- Closes the battery well in the back of a handheld tester. The owner opens it with a screwdriver and mustn't lose the screw.
- Datum: the screw's axis on the tester's middle line; depths inward from the case's back surface.
- Threaded M3 insert in the case, its face at depth 3.2, flush with the floor of a groove 11.4 mm wide in the case wall. The groove runs from 5.7 mm above the screw to 4.6 mm below, where it opens into the battery well.
- Recess for the door, in the case's rubber skin: 84 mm wide, 2 mm deep, running down the sloping foot end to depth 18. A module's bay begins 7.4 mm above the screw.
- The case wall under the door lies at depths 2 to 4.2. It has two slots, mirrored about the middle. Each is open from x 37 to 42 around 67 mm below the screw, and narrows to an outer edge at x 40.3 around 57 mm below.
- The door may slide 11 mm along the case.
- Battery: 215 g, back face at depth 3.7, held by a foam pad on the door.
- Drops of 1 m; 4,000 needed yearly.

One screw at the top and two hooks at the bottom hold the door. The hooks enter the wide part of the slots, and an 11 mm slide takes them under the narrow part. Each is 10 mm long, with a toe 2 mm thick that reaches 1.3 mm under the case wall with 0.2 mm of play. A sloped end leads it in.

The door is a 2 mm shell of PC-ABS that continues the case's outline, with 0.35 mm of gap at its sides. The toes point sideways, so the mould needs a slide for each.

Round the screw I sink an 8.5 mm pocket, so that the head ends flush with the surface. Its 1.4 mm floor is drilled and tapped M3 after moulding. A screw with a thin neck turns freely there when tight. As it is undone, its thread runs into the door's own, which holds it once it has left the insert; about three turns more would take it out.

CAD program (FreeCAD, mm):

```python
"""Battery door.

x runs across the tester, y back from its front rim and z up from its foot.
The screw's axis is at x 0, z 90, and the case's back surface at y 64.
"""

from math import radians, sqrt, tan

import FreeCAD as App
import Part
from FreeCAD import Vector

WAIST = 155
SKIN, WALL, DRAFT = 2, 2.2, 1  # the case's rubber skin, whose thickness the door shares, and the rigid wall under it
INNER = SKIN + WALL
LEAN = tan(radians(DRAFT))
SHOULDER = (44, 57.5, 65.8, 62, 1.5, 256, 4.5, 4.5, 12)
HUMP = (64, 45, 47.5, 46, 13, 245, 1, 1, 7)
BAY_Z, BAY_Y = 98, 32
DOOR_X, DOOR_Y, DOOR_SCREW, DOOR_SEAT = 42, 46, (0, 90), HUMP[0] - 3.2
CAPTIVE_D = 3
TAB_X = 40
TAB_Y = HUMP[0] - INNER - 0.2
TAB_Z = 34
TAB_W = 10


def post(place, d, y0, y1):
    x, z = place
    return Part.makeCylinder(d / 2, y1 - y0, Vector(x, y0, z), Vector(0, 1, 0))


def prism(points, direction):
    return Part.Face(Part.makePolygon(points + points[:1])).extrude(direction)


def prism_across(profile, x0, x1):
    """Extrude a profile of (y, z) points from x0 to x1."""
    return prism([Vector(x0, y, z) for y, z in profile], Vector(x1 - x0, 0, 0))


def prism_up(profile, z0, z1):
    """Extrude a profile of (x, y) points from z0 to z1."""
    return prism([Vector(x, y, z0) for x, y in profile], Vector(0, 0, z1 - z0))


def corner_round(before, after, corner, r):
    """Start, middle and end of the round between two sides that bulge outwards."""
    a, b = before.Center, after.Center
    ra, rb = before.Radius - r, after.Radius - r
    apart = (b - a).Length
    along = (b - a) * (1 / apart)
    aside = along.cross(Vector(0, 1, 0))
    m = (ra**2 - rb**2 + apart**2) / (2 * apart)
    h = sqrt(ra**2 - m**2)
    centre = min(
        (a + along * m + aside * h, a + along * m - aside * h),
        key=lambda p: (p - corner).Length,
    )
    to_start = (centre - a) * (r / ra)
    to_end = (centre - b) * (r / rb)
    to_middle = to_start + to_end
    to_middle = to_middle * (r / to_middle.Length)
    return centre + to_start, centre + to_middle, centre + to_end


def outline(row, inset=0, deeper=0):
    y, foot, waist, head, z0, z1, bow0, bow1, r = row
    foot, waist, head, z0, z1 = foot - inset, waist - inset, head - inset, z0 + inset, z1 - inset
    y += deeper
    corners = [
        Vector(-foot, y, z0 + bow0),
        Vector(foot, y, z0 + bow0),
        Vector(head, y, z1 - bow1),
        Vector(-head, y, z1 - bow1),
    ]
    middles = [Vector(0, y, z0), Vector(waist, y, WAIST), Vector(0, y, z1), Vector(-waist, y, WAIST)]
    sides = [Part.Circle(corners[i], middles[i], corners[(i + 1) % 4]) for i in range(4)]
    rounds = [corner_round(sides[i - 1], sides[i], corners[i], r - inset) for i in range(4)]
    edges = []
    for i in range(4):
        edges.append(Part.Arc(*rounds[i]).toShape())
        edges.append(Part.Arc(rounds[i][2], middles[i], rounds[(i + 1) % 4][0]).toShape())
    return Part.Wire(edges)


def bay():
    profile = [(0, BAY_Z + BAY_Y * LEAN), (100, BAY_Z - (100 - BAY_Y) * LEAN), (100, 290), (0, 290)]
    return prism_across(profile, -100, 100)


def rear_body(t):
    sections = [outline(SHOULDER, t, -0.4 * t), outline(HUMP, t / 2, -t)]
    body = Part.makeLoft(sections, True, True)
    if not t:
        back = max(body.Faces, key=lambda face: face.CenterOfMass.y)
        body = body.makeFillet(4, back.Edges)
    return body


def door_room(gap):
    x, y0, y1 = DOOR_X - gap, DOOR_Y + gap, 70
    wide = x + (y1 - y0) * tan(radians(DRAFT / 2))
    return prism_up([(-x, y0), (x, y0), (wide, y1), (-wide, y1)], -10, 110)


def rear_skin():
    return rear_body(0).cut(bay()).cut(rear_body(SKIN))


def make_battery_door():
    x, y, top = TAB_X, TAB_Y, TAB_Z + TAB_W / 2
    hook = [(x - 1.9, HUMP[0] - 1), (x - 1.8, y - 2), (x + 1.6, y - 2), (x + 1.6, y), (x, y), (x, HUMP[0] - 1)]
    door = rear_skin().common(door_room(0.35))

    # hooks, each with a lead-in
    lead_in = prism_across([(y, top - 2), (y - 0.7, top), (y, top)], x, x + 2)
    half, tip = TAB_W / 2, TAB_W / 2 - (HUMP[0] - y + 3) * LEAN
    drafted = prism_across(
        [
            (HUMP[0], TAB_Z - half),
            (HUMP[0], TAB_Z + half),
            (y - 3, TAB_Z + tip),
            (y - 3, TAB_Z - tip),
        ],
        -50,
        50,
    )
    tab = prism_up(hook, TAB_Z - TAB_W, TAB_Z + TAB_W).cut(lead_in).common(drafted)
    door = door.fuse(tab).fuse(tab.mirror(Vector(0, 0, 0), Vector(1, 0, 0)))

    return (
        door.fuse(post(DOOR_SCREW, 11, DOOR_SEAT, HUMP[0] - 1))
        .cut(post(DOOR_SCREW, 8.5, DOOR_SEAT + 1.4, 70))
        .cut(post(DOOR_SCREW, CAPTIVE_D, DOOR_SEAT, 70))
        .removeSplitter()
    )


result = make_battery_door()
Part.show(result)
```
